- Purpose: give the rotor of a small servo motor some metal that can be drilled away to balance it, and keep a ring magnet from wandering along the axis. One sits at each end of the rotor core.
- Shaft seat: 9.03 mm across; the ring has to stay put by itself.
- Core: 14.85 across, 28.5 long. The magnet round it is 15 inside, 19 outside and 28 long, brittle, and glued.
- Room beyond each end of the core: 3 mm along the axis. The front ring stops against a shaft collar, 10.5 across, which is placed to suit it. The stator's insulators leave a bore of 19.7 mm.
- Rotor mass about 0.1 kg, up to 5000 rpm.
- It lies against the ends of the magnet's poles and must not short their flux.
- 40,000 a year.

Steel here would carry flux from pole to pole past the air gap, so the ring has to be non-magnetic. Brass C360 is that, it is dense, and it turns and drills quickly from bar.

The bore is reamed to 9 mm, 0.03 under the seat, for a press fit, and both rings end up touching the core. The core is 0.5 mm longer than the magnet, so the two rings stop the magnet without squeezing it.

At 17 mm outside, the ring overlaps the magnet's wall by 1 mm, less the chamfers, and stays 1.35 mm clear of the insulators. It is 2 mm thick and weighs about 2.7 g. Drilling 0.1 g out at a radius of 7 mm corrects 0.7 g mm, which moves the centre of a 100 g rotor by 7 µm. All edges are broken by 0.3 mm, which also leads the ring onto the shaft.

CAD program (CadQuery, mm):

```python
"""Balance ring."""

import cadquery as cq

LEAD_IN = 0.3
CORE_BORE = 9
BALANCE_D, BALANCE_T = 17, 2

result = (
    cq.Workplane("XY")
    .circle(BALANCE_D / 2)
    .circle(CORE_BORE / 2)
    .extrude(BALANCE_T)
    .faces("<Z or >Z")
    .edges()
    .chamfer(LEAD_IN)
)
```
